- Two of these per pipetting head push the ejector down to strip used tips; springs bring it back up.
- Datum: underside of the cylinder block; heights in mm above it.
- Guide: 4.2 mm bore from 0 to 26, then a 6.5 mm pocket that continues through the plate on top, up to 44.
- Return spring: 5.8 mm outside, 4.6 inside. It stands in the pocket at 26 and must push the rod up from 49.4, with 3.3 N at rest.
- Pusher: a flat plate resting at 53. It comes down 6 mm to eject and must not touch the rod during pipetting.
- Ejector: printed plastic, with a 4.3 mm pocket whose floor is at -7. A 2.5 mm screw can come from below.
- The ejector must move at least 4 mm.
- Load: 34 N a rod.
- Wiped with 70% ethanol; 600 a year.

I start from 4 mm stainless 304 bar: it runs in the 4.2 mm guide as it is, stands ethanol and needs only turning.

The rod is 59 mm long. From the ejector's pocket floor at -7 it reaches 52, which is 1 mm short of the resting pusher. So it stays untouched while pipetting, and 6 mm of pusher travel still gives 5 mm at the ejector.

A groove, 3.2 mm across and 0.65 mm wide, takes a standard E-clip at 49.4, and the spring pushes up on that. At full travel the clip is at 44.4, still 0.4 mm above the plate on the block. The lower end has an M2.5 thread, 8 mm deep, for the ejector's screw. Small chamfers at both ends help the rod into the bore.

The weakest section is the threaded end, with 7.7 mm² of metal: 34 N makes 4.4 MPa there.

The model, in OpenSCAD:

```openscad
// Ejector rod, with its lower end at z = 0, 7 mm below the cylinder block's underside.
// ROD_Z and CLIP_Z are heights above the bench; the block's underside is at 526 there.

$fn = 96;

PLATE = 8;
ROD_Z = 519;
ROD_L = 59;
CLIP_Z = 575.4;
eps = 0.01;

module rod(length, clip, r = 2) {
    rotate_extrude()
        polygon([
            [0, 0], [1.8, 0], [2, 0.2],
            [r, clip - 0.05], [1.6, clip - 0.05],
            [1.6, clip + 0.6], [r, clip + 0.6],
            [r, length - 0.3], [1.7, length], [0, length]
        ]);
}

difference() {
    rod(ROD_L, CLIP_Z - ROD_Z);
    translate([0, 0, -eps])
        cylinder(d = 2.5, h = PLATE + eps);
}
```
